The rear end of a robot's hollow steel spine is open at the top. It needs a rim that stiffens the side walls and carries a screwed cover, yet lets a gearmotor in from above.

- Datum: the spine's centreline and the step where its taller part ends.
- The side walls are 6 mm thick, with outer faces 141 mm from the centreline. Their level top edges run from 0 to 443 mm behind the step, where an end wall closes the spine.
- The cover's underside lies 8 mm above those edges. It takes M5 screws at 123 mm either side, 40 and 415 mm behind the step.
- The gearmotor fills 31 to 93 mm right of the centreline, from 166 to 441 mm behind the step.
- Pallets never rest here.
- Yearly need: 200.

The gearmotor ends only 2 mm short of the end wall, so a closed rim would block its way in. The rim is therefore a U, open to the rear, where the end wall completes it.

I cut it by laser from 8 mm S355 plate. That sets the cover at its height, welds to the wall edges and gives the M5 screws 8 mm of thread without nuts.

The opening is 210 mm wide, which leaves 12 mm beside the gearmotor. Each leg is 36 mm wide, from 105 to 141 mm off the centreline, so the screw holes at 123 mm sit in its middle. The strip along the step is 25 mm wide and ties the legs together. The inner corners have a 12 mm radius.

The part in CadQuery (millimetres):

```python
"""Tail frame. x = 0 is the spine's centreline, y runs to the rear with the step at y = 440, and z = 0 is the underside, on the wall edges."""

import cadquery as cq

LENGTH = 1802
BUMPER_DEPTH = 12
SKIN_Y = LENGTH / 2 - BUMPER_DEPTH
DECK_END = 440
PLATE = 8
THIN = 6
SPINE_X = 141
SPINE_END = SKIN_Y - THIN
TAIL_SCREWS = [(s * 123, y) for s in (-1, 1) for y in (480, 855)]

plate = cq.Workplane("XY", origin=(0, DECK_END, 0)).box(
    2 * SPINE_X, SPINE_END - DECK_END, PLATE, centered=(True, False, False)
)
window = (
    cq.Workplane("XY", origin=(0, DECK_END + 25, 0))
    .box(2 * 105, LENGTH - (DECK_END + 25), PLATE, centered=(True, False, False))
    .edges("|Z")
    .fillet(12)
)
holes = cq.Workplane("XY").pushPoints(TAIL_SCREWS).circle(5 / 2).extrude(PLATE)

result = plate.cut(window).cut(holes)
```
